Job: carry two cable receptacles on a servo motor and shelter fourteen leads, watertight at 1 m depth. 3,000 a year.

The box stands on a bare metal pad, 58 wide and 23 long, which must also earth it. Heights are from the pad, lengths back from its front edge, widths from its middle. M3 threads wait at ±26, at 3 and 20; 2 mm dowels stand 3.5 proud at ±26, at 11.5. A gasket, 46 x 20 outside and 40 x 14 inside with 5.5 mm corners, is centred at 11.5. It lies in a recess of the pad and stands 0.45 proud until it is squeezed.

The receptacles face forward, centred at ±14.5 and 20.3 high. Each has a 26.2 mm square flange, four M3 x 8 screws on a 20.62 mm square, and a tail 15 across and 8 long.

Ahead of the pad, the housing's top lies 1.5 lower. Height limit 44.5, width limit 60.

Two faces must seal and sixteen holes must be cut whatever the blank, so I mill the box from 6061 bar as one hood. The lead room opens at the foot, so there is no lid to leak.

The lead room is 40 x 14 mm, like the gasket, and 30 deep under a 4 mm roof. Its front wall would be 4.5 mm thick if the box ended with the pad, and some of the receptacles' screw holes would break through it. So the box reaches 10 mm forward over the housing. The wall becomes 14.5 mm, the threads stay blind and the tails are buried. The underside slopes up to 5.5 mm at the front, still below the flanges' lower edge at 7.2.

Four M3 holes run the full 34 mm height, outside the gasket, so they need no seals. The foot stands metal to metal on the pad.

CAD program (CadQuery, mm):

```python
"""Terminal box.

X runs across from the middle and Y up from the pad. Z runs back from the box's own front face, 10 ahead of the pad's front edge.
"""

import math
import cadquery as cq

FRAME = 58
HALF = FRAME / 2
HOUSING_L = 124
PAD_L = 23
PAD_Y = 30.5
BOX_MIDDLE = PAD_L / 2
BOX_Z, BOX_TOP = 114, 64.5
BOX_H = BOX_TOP - PAD_Y
BOX_OVERHANG = HOUSING_L - BOX_Z
BOX_L = BOX_OVERHANG + PAD_L
BOX_CHIN, BOX_STEP = 5.5, 1.5
BOX_EDGE = 0.3
BOX_ROOM_W, BOX_ROOM_L, BOX_ROOM_R, BOX_ROOF = 40, 14, 5.5, 4
BOX_SCREW_X, BOX_SCREW_PITCH = 26, 17
PLUG_X, PLUG_Y = 14.5, 50.8
PLUG_HOLES = 20.62
PLUG_PANEL_HOLE = 15.2
M3_CLEAR, M3_THREAD, M3_DRILL = 3.4, 6, 8
DOWEL_IN = 4.5
DOWEL_SLIP = 2.1
PITCH = {2: 0.4, 3: 0.5}


def corners(x, y):
    return [(x, y), (-x, y), (-x, -y), (x, -y)]


def tan(angle):
    return math.tan(math.radians(angle))


BOX_SCREWS = corners(BOX_SCREW_X, BOX_SCREW_PITCH / 2)  # across and along, from the middle of the pad
BOX_DOWELS = [(BOX_SCREW_X, 0), (-BOX_SCREW_X, 0)]
PLUG_SCREWS = corners(PLUG_HOLES / 2, PLUG_HOLES / 2)


def tapped_hole(d, thread, drill):
    """A tapped hole, back from z = 0, that ends in the drill's point."""
    core = (d - PITCH[d]) / 2
    return (
        cq.Workplane("XZ")
        .polyline([(0, 0), (d / 2, 0), (d / 2, thread), (core, thread), (core, drill), (0, drill + core / tan(59))])
        .close()
        .revolve(360, (0, 0, 0), (0, 1, 0))
    )


middle, plug_y = BOX_OVERHANG + BOX_MIDDLE, PLUG_Y - PAD_Y
side = [(0, BOX_OVERHANG), (0, BOX_L), (BOX_H, BOX_L), (BOX_H, 0), (BOX_CHIN, 0), (BOX_STEP, BOX_OVERHANG)]
pad = cq.Workplane("XZ", origin=(0, 0, middle))

box = (
    cq.Workplane("YZ")
    .polyline(side)
    .close()
    .extrude(HALF, both=True)
    .faces("<Y or >Y")
    .edges()
    .chamfer(BOX_EDGE)
)

room = pad.rect(BOX_ROOM_W, BOX_ROOM_L).extrude(-(BOX_H - BOX_ROOF)).edges("|Y").fillet(BOX_ROOM_R)
box = box.cut(room)

plugs = [(PLUG_X, plug_y), (-PLUG_X, plug_y)]
box = box.cut(
    cq.Workplane("XY")
    .pushPoints(plugs)
    .circle(PLUG_PANEL_HOLE / 2)
    .extrude(middle - BOX_ROOM_L / 2 + BOX_ROOM_R)
)
plug_screw = tapped_hole(3, M3_THREAD, M3_DRILL - 0.5)
for px, py in plugs:
    for x, y in PLUG_SCREWS:
        box = box.cut(plug_screw.translate((px + x, py + y, 0)))

box = box.cut(pad.pushPoints(BOX_SCREWS).circle(M3_CLEAR / 2).extrude(-BOX_H))
box = box.cut(pad.pushPoints(BOX_DOWELS).circle(DOWEL_SLIP / 2).extrude(-DOWEL_IN))

result = box
```
